Front half of an indoor robot's drum wall, 1,000 a year. It closes and guards, and carries no payload. Angles run from straight ahead, positive to the left, heights from the ground, in mm.

It spans from the floor plate's underside at 32 to the deck's at 189, and laps outside the rear half, whose outer radius is 199 and which ends at ±87.5°.

M3 screws enter:
- floor tabs at 0, ±30 and ±61.5°, height 48; a deck tab at 0°, 177
- wheel-well ears at ±67.5°, 48 and 133
- seam brackets at ±90°, 145 and 175
- a cable clip at −30°, 176

Five plates, 37 by 66, sit at 0, ±30 and ±60°, height 112.5, each with screws 37.5 above and below. The tyres, 125 across, have their axle at ±90°, height 62.5. Their outer flanks are 192 from the centre, and they can rise 9. Warm air must get out near the top.

At 1,000 a year and this size, a laser-cut blank rolled to a radius beats any press tool. 1.2 mm DC01 steel rolls easily and is powder coated.

The inside radius is 199, so the shell lies on the rear half. It runs 2.5° past the axle, which gives a lap of about 17 mm and hides small errors at the seam. The screws at ±30 and ±61.5° along the floor, and those at ±67.5 and ±90°, sit in slots along the wall, because rolling error grows away from the middle. A radius 1 mm out shifts their holes by 0.5, 1.1, 1.2 and 1.6 mm, and round 3.4 mm holes would leave only 0.2 mm of play to each side. The four slots along the floor are 3.4 by 10.4 mm and give 3.7 mm each way; the eight farther out are 3.4 by 6.4 mm and give 1.7 mm. All are centred on their screws: slots that began there would take up a shell rolled too wide, but not one rolled too tight. The screws at ±90° pass through the rear half too, so its designer is asked for the same 3.4 by 6.4 mm slots there.

The half arches leave a 135 mm opening round each tyre, 5 mm to each side. Their top is at 128, although the tyre can rise to 134: up there its flank still passes about 6 mm inside the wall.

The windows are 38 by 67, half a millimetre clear of their plates all round. Air leaves through a field of 57 holes, 3 mm each, above each wheel: too small for a finger.

The part in build123d (millimetres):

```python
"""Front shell."""

import math
from build123d import *

CLEAR = {2: 2.4, 2.5: 2.7, 3: 3.4, 4: 4.5, 5: 5.5}
EDGE_BREAK, FINGER_HOLE = 0.3, 8  # deck, floor and shells: the outline, and openings wider than a finger's tip, are broken on both faces
DECK_T = 3
DECK_TOP = 192
FLOOR_T = 4
FLOOR_Z = 32
FLOOR_TOP, DECK_Z = FLOOR_Z + FLOOR_T, DECK_TOP - DECK_T
WALL_T = 1.2
FRONT_R = 199  # inside of the front shell, which laps over the rear one
LAP = 2.5  # degrees by which each shell passes the axle
ARCH_W, ARCH_TOP, ARCH_CORNER = 135, 128, 5
WINDOW_W, WINDOW_H, WINDOW_Z, WINDOW_CORNER = 38, 67, 112.5, 2
WINDOW_ANGLES = (-60, -30, 0, 30, 60)  # from the middle of a shell
WINDOW_SCREWS = 75
VENT_D, VENT_Z, VENT_ANGLE = 3, 160, 11.5  # the angle is from the axle
VENT_RINGS = ((0, 1), (5, 6), (10, 12), (15, 18), (20, 20))  # radius, holes
FOOT_ANGLES = (-61.5, -30, 0, 30, 61.5)  # rim tabs on the floor, from the middle of a shell
FOOT_SLOT, SIDE_SLOT = 7, 3  # between the centres of a slot's ends; the outer screws sit in slots, which take up the error of rolling
SEAM_Z = (175, 145)
CLIP_ANGLE = -30
CLIP_Z = 176
LINER_ANGLE = 22.5  # the liner's screws, from the axle
LINER_SCREW_Z = {"rear": (43, 122), "front": (48, 133)}
TAB_UP = 12


def polar(angle, radius, z=0):
    return Vector(radius * math.cos(math.radians(angle)), radius * math.sin(math.radians(angle)), z)


def on_wall(angle, radius, z):
    """A place on the drum: z points outward, y up."""
    return Plane(polar(angle, radius, z), x_dir=polar(angle + 90, 1), z_dir=polar(angle, 1)).location


def handled(face):
    """The outline of a sheet's face, and those of its openings that a finger enters."""
    return [face.outer_wire(), *(wire for wire in face.inner_wires() if wire.length > math.pi * FINGER_HOLE)]


def cut_edges(sheet):
    return [edge for face in sheet.faces().sort_by(SortBy.AREA)[-2:] for wire in handled(face) for edge in wire.edges()]


BOTH = (1, -1)  # left and right, or above and below


def arch_angle(inside):
    return math.degrees(math.acos(ARCH_W / 2 / (inside + WALL_T)))


def shell_holes(inside):
    """Round holes of a shell: degrees from its middle, height, diameter."""
    holes = [(angle, WINDOW_Z + s * WINDOW_SCREWS / 2, CLEAR[3]) for angle in WINDOW_ANGLES for s in BOTH]
    holes += [(0, FLOOR_TOP + TAB_UP, CLEAR[3]), (0, DECK_Z - TAB_UP, CLEAR[3]), (CLIP_ANGLE, CLIP_Z, CLEAR[3])]
    for s in BOTH:
        vents = [polar(360 * k / count, radius) for radius, count in VENT_RINGS for k in range(count)]
        holes += [(s * (90 - VENT_ANGLE) + math.degrees(at.X / inside), VENT_Z + at.Y, VENT_D) for at in vents]
    return holes


def shell_slots(end):
    """Slots of a shell, centred on their screws: degrees from its middle, height, length between the centres of the ends."""
    slots = [(angle, FLOOR_TOP + TAB_UP, FOOT_SLOT) for angle in FOOT_ANGLES if angle]
    for s in BOTH:
        slots += [(s * 90, z, SIDE_SLOT) for z in SEAM_Z] + [(s * (90 - LINER_ANGLE), z, SIDE_SLOT) for z in LINER_SCREW_Z[end]]
    return slots


inside = FRONT_R
end = "front"

with BuildPart() as wall:
    for half, low, high in ((arch_angle(inside), FLOOR_Z, ARCH_TOP), (90 + LAP, ARCH_TOP, DECK_Z)):
        with BuildSketch(Plane.XZ.rotated((0, 0, -half))):
            with Locations((inside, low)):
                Rectangle(WALL_T, high - low, align=Align.MIN)
        revolve(axis=Axis.Z, revolution_arc=2 * half)
    fillet(wall.edges().filter_by(GeomType.LINE).group_by(Axis.Z)[0], ARCH_CORNER)
    for diameter in (CLEAR[3], VENT_D):
        with Locations(*[on_wall(angle, inside, z) for angle, z, d in shell_holes(inside) if d == diameter]):
            Hole(diameter / 2, 2 * WALL_T)
    with BuildSketch(*[on_wall(angle, inside, WINDOW_Z) for angle in WINDOW_ANGLES]):
        RectangleRounded(WINDOW_W, WINDOW_H, WINDOW_CORNER)
    extrude(amount=2 * WALL_T, both=True, mode=Mode.SUBTRACT)
    for slot in (FOOT_SLOT, SIDE_SLOT):
        with BuildSketch(*[on_wall(angle, inside, z) for angle, z, length in shell_slots(end) if length == slot]):
            SlotCenterToCenter(slot, CLEAR[3])
        extrude(amount=2 * WALL_T, both=True, mode=Mode.SUBTRACT)
    chamfer(cut_edges(wall), EDGE_BREAK)

result = wall.part
```
